For a robot's gripper to find its parts tray, an upright stands on the tray on which the jaws can close.

- Datum: the centre of the upright's foot on the tray; x across the jaws.
- Two M4 screws come up through the tray at y = ±13 and reach 9.5 mm into this part.
- The jaws open to 95 mm and are 11.5 mm thick, 18 mm wide in y and flat over a height of 27 mm. They should grip with this full height and not touch the tray.
- A second upright of the same outline stands 77 mm away in x. The open jaws must fit between the two.
- The arm may arrive up to 10 mm off in y.
- Grip force is 160 N from each side. The arm may then pull upward until the jaws slip.
- The jaws must not be marked. 80 a year.

What the jaws need gives all three sizes: 21 x 50 x 34 mm.

- Height: 34 mm takes the 27 mm jaws and keeps their tips 7 mm off the tray.
- Length: 50 mm leaves 16 mm on each side of an 18 mm jaw, more than the 10 mm of error.
- Width: an open jaw's outside lies 47.5 + 11.5 = 59 mm from the centre. The neighbour's face begins at 77 - 10.5 = 66.5 mm, so 7.5 mm stay free.

I mill it from acetal plate in two set-ups. Acetal does not mark the jaws, and a plain block has flat, parallel faces to close on.

Two M4 threads, 10 mm deep, take the screws from below. With a friction of 0.2, the jaws slip at 2 x 160 x 0.2 = 64 N, or 32 N a screw if they grip in the middle. If they grip 10 mm off in y, the nearer screw takes 64 x (13 + 10) / 26 = 57 N. Threads in acetal hold that without inserts.

The model, in CadQuery:

```python
"""Tray block."""

import cadquery as cq

TRAY_BLOCK = (21, 50, 34)
THREADS = {2.5: (0.45, 2.7, 4.5), 3: (0.5, 3.4, 5.5), 4: (0.7, 4.5, 7), 5: (0.8, 5.5, 8.5), 6: (1, 6.6, 10), 8: (1.25, 9, 13), 10: (1.5, 11, 16), 12: (1.75, 13.5, 18)}
UP = (True, True, False)


def turned(profile):
    return cq.Workplane("XZ").polyline(profile).close().revolve(360, (0, 0, 0), (0, 1, 0))


def pilot_depth(m, depth):
    return depth + 3 * THREADS[m][0]


def blind_taps(places, m, depth):
    """Threads of that depth, with the tap drill's run and point under them."""
    core, floor = (m - THREADS[m][0]) / 2, -pilot_depth(m, depth)
    hole = turned([(0, floor - 0.6 * core), (core, floor), (core, -depth), (m / 2, -depth), (m / 2, 0), (0, 0)]).val()
    return places.cutEach(lambda at: hole.moved(at), useLocalCoords=True)


block_screws = lambda x, y: [(x, y + s * 13) for s in (-1, 1)]

block = cq.Workplane("XY").box(*TRAY_BLOCK, centered=UP)
block = blind_taps(block.faces("<Z").workplane(origin=(0, 0, 0)).pushPoints(block_screws(0, 0)), 4, 10)

result = block
```
